Design the handle of a flush cabinet lock, 100,000 a year. Datum: the spindle's axis and the flange's back. The pocket is 20.6 mm wide, round about the axis, ends 71.6 mm out and has its rim at +4; a rest stands at +1.5, 33.5 out. The handle rocks on a 4 mm cross pin 4.5 out at −4, in a fork 7.3 wide. Below the pin a 5 mm ball, centred at −12 when shut, pushes up with 23 N: it must hold the handle shut, then open. A thumb at the round end raises the grip 45°, until it stops on the spindle's 19.4 mm head at −11; then it turns 90°. When locked, a nose 5.6 wide and 3.6 high, underside at −14.6, comes in from the free end to 63 out, below a 13.4 × 5.8 hatch centred 64.5 out. Loads: 100 N at the end, 3 N m about the spindle.

The thumb pad starts right above the pin and slopes up at 36°, so even a push straight at the door lifts the grip. The grip is 19.4 mm wide and 71 long, which leaves 0.6 mm of gap all round. It is a shell: a 2.5 mm plate with a skirt that tapers by 10° to lead it into the pocket.

Under the pin, a round lobe with a hollow track rides on the ball. Its centre leans 12° to the tail's side, so the ball holds the handle shut first and throws it open after 12° of lift. A heel then lands on the spindle's head. With 100 N at the end the pin pulls with about 730 N; a web of R3 backs its hole, which still lies closer to the edge than I would like.

The hook is 11.6 × 3.4 mm, with a 7.8 × 4.8 eye and chamfered corners. The handle is die cast in zinc, with a slide for the eye, then drilled for the pin and satin chromed.

The part in CadQuery (millimetres):

```python
"""Handle."""

from math import cos, hypot, radians, sin, sqrt, tan
import cadquery as cq

FACE = 4
CROWN = 150
DRAFT, CORE_DRAFT, ROOT_R = 1, 1.5, 0.4
HANDLE_R = 9.7
HANDLE_L = 71
TAIL_R = 9.8
PAD_Y, PAD_SLOPE, CREASE_R, EDGE_R = -4.5, 36, 2, 0.4
PIVOT_Y = -4.5
PIVOT_Z = -4
LIFT = 45
WALL, PLATE_Z, SKIRT, SKIRT_LEAD = 1.7, 1.5, 4, 10
NECK_R, NECK_Z, NECK_SLOPE = 10, 4.4, 12  # the raised handle's room over the pocket's rim
BELLY = [(-35, FACE), (-14, -2), (-8.7, -2), (-8.4, 0)]  # the neck's underside
LUG_W = 6.9
WEB_R = 3
PIN_D = 4
HOOK_Y, HOOK_W, HOOK_T, HOOK_Z, HOOK_LEAD = -64, 11.6, 3.4, -17.6, 2.2
EYE_W, EYE_H, EYE_PLAY = 7.8, 4.8, 0.6
HEAD_Z = -11
FORK_W = 12.2
FORK_Z = -10.3
DETENT_D = 5
LOBE_OFFSET, LOBE_R, LOBE_ANGLE, TRACK_DEPTH = 4.2, 1.5, 12, 0.4
NOSE_Z = -14.6
PAD = cq.Plane((0, PAD_Y, FACE), (1, 0, 0), (0, -sin(radians(PAD_SLOPE)), cos(radians(PAD_SLOPE))))
PIVOT = (0, PIVOT_Y, PIVOT_Z), (1, PIVOT_Y, PIVOT_Z)
LOBE_LEAN = LOBE_OFFSET * sin(radians(LOBE_ANGLE))
LOBE = cq.Vector(PIVOT_Y + LOBE_LEAN, PIVOT_Z - LOBE_OFFSET * cos(radians(LOBE_ANGLE)))


def up(z):
    return cq.Plane((0, 0, z), (1, 0, 0), (0, 0, 1))


def down(z):
    """A sketch plane at height z that extrudes to the rear; y stays y."""
    return cq.Plane((0, 0, z), (-1, 0, 0), (0, 0, -1))


def polar(r, angle):
    return cq.Vector(r * cos(radians(angle)), r * sin(radians(angle)))


def handle_outline(plane, radius, length):
    """Round about the spindle at one end, an arc about it at the other."""
    corner_r = 0.8
    x = radius - corner_r
    y = -sqrt((length - corner_r) ** 2 - x ** 2)
    reach = length / (length - corner_r)
    return (
        cq.Workplane(plane)
        .moveTo(radius, 0)
        .threePointArc((0, radius), (-radius, 0))
        .lineTo(-radius, y)
        .tangentArcPoint((-x * reach, y * reach), relative=False)
        .threePointArc((0, -length), (x * reach, y * reach))
        .tangentArcPoint((radius, y), relative=False)
        .close()
    )


def tail_room():
    """What the tail must leave free, to rock and to turn in the pocket's round end."""
    wall = (
        cq.Workplane(up(PIVOT_Z))
        .polyline([(TAIL_R, 0), (20, 0), (20, 25), (-20, 25), (-20, 0), (-TAIL_R, 0)])
        .threePointArc((0, TAIL_R), (TAIL_R, 0))
        .close()
    )
    swing = wall.revolve(LIFT, (0, PIVOT_Y, 0), (1, PIVOT_Y, 0))
    return swing.union(wall.toPending().extrude(20).rotate(*PIVOT, LIFT))


def neck_room():
    """What neck and lug must leave free, to swing over the pocket's rim and along its wall when the handle is raised."""
    corner = cq.Vector(NECK_R, NECK_Z)
    foot = NECK_R - (NECK_Z - FORK_Z) * tan(radians(CORE_DRAFT))
    return (
        cq.Workplane("XZ")
        .polyline([corner, (foot, FORK_Z), (30, FORK_Z), corner + polar(20, NECK_SLOPE)])
        .close()
        .revolve(180, (0, 0, 0), (0, -1, 0))
        .rotate(*PIVOT, LIFT)
    )


def lobe_line(radius, before, after=0):
    """Points round the lobe from the grip's side to the tail's, with straight runs before and after."""
    first, middle, last = [LOBE + polar(radius, angle) for angle in (-120, -62.5, -5)]
    return first - polar(before, -30), first, middle, last, last + polar(after, 85)


def handle_lug():
    """Its lobe has a hollow track that hugs the ball; its heel lands on the spindle's head and ends the lift."""
    heel = [
        cq.Vector(PIVOT_Y, PIVOT_Z) + polar(reach, LIFT) + polar(HEAD_Z - PIVOT_Z, LIFT + 90)
        for reach in (5, 11)
    ]
    start, first, middle, last, end = lobe_line(LOBE_R + TRACK_DEPTH, 10.9, 2.9)
    lug = (
        cq.Workplane("YZ", origin=(-LUG_W, 0, 0))
        .polyline([start, first])
        .threePointArc(middle, last)
        .polyline(
            [end, *heel, (heel[1].x, 1), (2, 8), (PAD_Y, FACE - 1), (start.x, 1)],
            includeCurrent=True,
        )
        .close()
        .extrude(2 * LUG_W)
        .edges(cq.selectors.NearestToPointSelector((0, end.x, end.y)))
        .fillet(WEB_R)  # a web between lobe and heel backs the pin's hole
    )
    lug = lug.intersect(
        cq.Workplane(down(PIVOT_Z + 15))
        .rect(LUG_W + 30 * tan(radians(DRAFT)), 50)
        .extrude(25, taper=DRAFT)
    )
    track_r = DETENT_D / 2 + 0.1
    start, first, middle, last, _ = lobe_line(LOBE_R + track_r, 1.5)
    path = cq.Workplane("YZ").polyline([start, first]).threePointArc(middle, last).wire().val()
    track = (
        cq.Workplane(cq.Plane(path.positionAt(0), (1, 0, 0), path.tangentAt(0)))
        .circle(track_r)
        .sweep(path, transition="transformed")
    )
    # the track ends round, just past the raised handle's ball
    track_end = cq.Workplane(cq.Plane(path.positionAt(1), (1, 0, 0), path.tangentAt(1))).sphere(track_r, angle1=0)
    return lug.cut(track).cut(track_end)


def is_tail_side(edge):
    middle = edge.positionAt(0.5)
    return abs(middle.x) > HANDLE_R - 0.2 and middle.y > PAD_Y + 1 and middle.z > 0.05


def is_face_rim(edge):
    middle = edge.positionAt(0.5)
    return min(v.Z for v in edge.Vertices()) > FACE - 1 and hypot(middle.x, middle.y - PAD_Y) > CREASE_R


def handle_casting():
    # Crowned face, sloping pad and tail
    crown = (
        cq.Workplane("XZ", origin=(0, HANDLE_L + 1, FACE - CROWN))
        .circle(CROWN)
        .extrude(2 * (HANDLE_L + 1))
        .union(cq.Workplane(PAD).rect(30, 40).extrude(-20))
        .edges(cq.selectors.NearestToPointSelector((0, PAD_Y, FACE)))
        .fillet(CREASE_R)
        .intersect(handle_outline(up(0), HANDLE_R, HANDLE_L).extrude(12, taper=DRAFT))
        .cut(tail_room())
    )
    crown = crown.edges().filter(is_tail_side).fillet(4)
    crown = crown.edges().filter(is_face_rim).fillet(EDGE_R)

    hollow = (
        handle_outline(up(-SKIRT), HANDLE_R - WALL, HANDLE_L - WALL)
        .extrude(SKIRT + PLATE_Z, taper=3)
        .faces(">Z")
        .edges()
        .fillet(ROOT_R)
        .intersect(
            cq.Workplane("YZ", origin=(-HANDLE_R, 0, 0))
            .polyline([(-2 * HANDLE_L, FACE), *BELLY, (20, 0), (20, -20), (-2 * HANDLE_L, -20)])
            .close()
            .extrude(2 * HANDLE_R)
        )
    )
    dome = (
        cq.Workplane()
        .sphere(HANDLE_R - 3)
        .rotate((0, 0, 0), (0, 1, 0), 90)
        .intersect(cq.Workplane(PAD).workplane(offset=-WALL).rect(40, 40).extrude(-40))
    )

    # The skirt narrows downward and leads the handle into its pocket
    handle = (
        handle_outline(down(0), HANDLE_R, HANDLE_L)
        .extrude(SKIRT, taper=SKIRT_LEAD)
        .cut(
            cq.Workplane("YZ", origin=(-2 * HANDLE_R, 0, 0))
            .polyline([BELLY[-1], (BELLY[-2][0] - 0.6, -SKIRT - 2), (20, -20), (20, 0)])
            .close()
            .extrude(4 * HANDLE_R)
        )
        .union(crown)
        .cut(hollow)
        .cut(dome)
        .union(handle_lug())
        .cut(neck_room())
    )

    # Hook with an eye for the bolt
    hook = (
        cq.Workplane(down(PLATE_Z))
        .center(0, HOOK_Y)
        .rect(HOOK_W - 2 * 0.8, HOOK_T - 2 * 0.8)
        .offset2D(0.8)
        .extrude(PLATE_Z - HOOK_Z, taper=DRAFT)
    )
    hook_root = cq.selectors.BoxSelector(
        (-HOOK_W / 2 - 0.1, HOOK_Y - HOOK_T / 2 - 0.1, PLATE_Z - 0.1),
        (HOOK_W / 2 + 0.1, HOOK_Y + HOOK_T / 2 + 0.1, PLATE_Z + 0.1),
    )
    handle = handle.union(hook).edges(hook_root).fillet(ROOT_R)
    handle = handle.cut(
        cq.Workplane()
        .box(2 * HOOK_W, HOOK_LEAD, HOOK_LEAD)
        .rotate((0, 0, 0), (1, 0, 0), 45)
        .translate((0, HOOK_Y - HOOK_T / 2, HOOK_Z))
    )
    corner = cq.Workplane().box(HOOK_LEAD, 2 * HOOK_T, HOOK_LEAD).rotate((0, 0, 0), (0, 1, 0), 45)
    for x in (-HOOK_W / 2, HOOK_W / 2):  # its corners lead it into the hatch
        handle = handle.cut(corner.translate((x, HOOK_Y, HOOK_Z)))
    return handle.cut(eye(HOOK_T + 2))


def eye(length):
    """The hook's window, which widens toward the handle's free end."""
    grow = 2 * length * tan(radians(CORE_DRAFT))
    origin = (0, HOOK_Y + HOOK_T / 2 - length, NOSE_Z - EYE_PLAY + EYE_H / 2)
    return (
        cq.Workplane(cq.Plane(origin, (1, 0, 0), (0, 1, 0)))
        .rect(EYE_W - 2 * 0.5, EYE_H - 2 * 0.5)
        .offset2D(0.5 + grow / 2)
        .extrude(length, taper=CORE_DRAFT)
    )


pin_hole = (
    cq.Workplane("YZ", origin=(-FORK_W / 2, PIVOT_Y, PIVOT_Z))
    .circle(PIN_D / 2 + 0.05)
    .extrude(FORK_W)
)

result = handle_casting().cut(pin_hole)
```
